We need the piece that holds the lift motor of a benchtop sampler to its upright column, shaft up and in line with the lead screw.

All sizes run from the screw's axis. The column has a groove 10.05 mm high whose floor is 25 mm away. Two M4 screws come through the column on the groove's middle, 8 mm either side, and reach 9.2 mm past the floor. A dowel in the groove offers its flank 22 mm to the left, as the sideways datum.

The motor is a NEMA 17: 42.3 mm square, 22 mm pilot 2 mm high, four M3 threads 4.5 mm deep on a 31 mm square. It weighs 3.6 N and gives 0.44 N m. A 20 mm coupling turns 3 mm above the groove's top. 400 a year, indoors and dry.

Alignment matters here more than strength: the motor's weight makes only 0.09 N m at the column. A bent bracket would need adjusting, so I mill a flat block from 6061 plate in three set-ups.

It is 10 mm thick to fill the groove, which sets height and squareness. Its width is 44 mm, so one flank lies on the dowel 22 mm from the axis and the block covers the motor's face. A 22.05 mm bore takes the pilot, with a 0.5 mm lead-in on the motor's side.

The motor's threads are only 4.5 mm deep. Counterbores 4 mm deep leave a 6 mm shelf, so M3 x 10 screws engage 4 mm and cannot bottom. The heads also sink below the top face.

Two M4 threads, 10.5 mm deep, enter the back face at mid-thickness and end short of the bore.

The part in OpenSCAD (millimetres):

```openscad
// Motor bracket.

$fn = 96;
eps = 0.01;

BOTH = [-1, 1];
PITCH = 0.7;        // M4
CLEARANCE = 3.4;    // M3
COUNTERBORE = 6;    // M3
LEAD_IN = 0.5;
FRAME_T = 3;
FRAME_REAR = 288;
NEMA_HOLES = 31;
NEMA_PILOT = 22;
NEMA_SPOTS = [for (a = BOTH, b = BOTH) [a * NEMA_HOLES / 2, b * NEMA_HOLES / 2]];
PLATE_T = 8;
SEAT_DEPTH = 1;
LIFT_X = 253;
COLUMN_X = FRAME_REAR - FRAME_T - PLATE_T - LIFT_X;
BRACKET_T = 10;
BRACKET_SCREWS = [-8, 8];
LIFT_DATUM = 22;
MOTOR_SHELF = 6;
BLOCK_BACK = COLUMN_X + SEAT_DEPTH;

// Blind threads, drilled four pitches deeper.
module tapped(d, depth) {
    core = d - PITCH;
    drilled = depth + 4 * PITCH;
    rotate_extrude()
        polygon([
            [0, eps], [d / 2, eps], [d / 2, -depth],
            [core / 2, -depth], [core / 2, -drilled],
            [0, -drilled - core / 2 / tan(59)]
        ]);
}

// A through hole with its head sunk from the top face.
module counterbored(head, depth) {
    translate([0, 0, -depth - eps])
        cylinder(d = CLEARANCE, h = depth + 2 * eps);
    translate([0, 0, -head])
        cylinder(d = COUNTERBORE, h = head + eps);
}

// A block on z = 0 whose corners at the free end are rounded.
module slab(xs, ys, t, r = 3) {
    linear_extrude(t)
        hull() {
            for (y = [ys[0] + r, ys[1] - r])
                translate([xs[0] + r, y])
                    circle(r);
            translate([xs[0] + r, ys[0]])
                square([xs[1] - xs[0] - r, ys[1] - ys[0]]);
        }
}

module pilot() {
    d = NEMA_PILOT + 0.05;
    translate([0, 0, -eps]) {
        cylinder(d = d, h = BRACKET_T + 2 * eps);
        cylinder(r1 = d / 2 + LEAD_IN + eps, r2 = d / 2, h = LEAD_IN + eps);
    }
}

difference() {
    slab([-22, BLOCK_BACK], [-LIFT_DATUM, LIFT_DATUM], BRACKET_T);
    pilot();
    for (spot = NEMA_SPOTS)
        translate([spot[0], spot[1], BRACKET_T])
            counterbored(BRACKET_T - MOTOR_SHELF, BRACKET_T);
    for (y = BRACKET_SCREWS)
        translate([BLOCK_BACK, y, BRACKET_T / 2])
            rotate([0, 90, 0])
                tapped(4, 10.5);
}
```
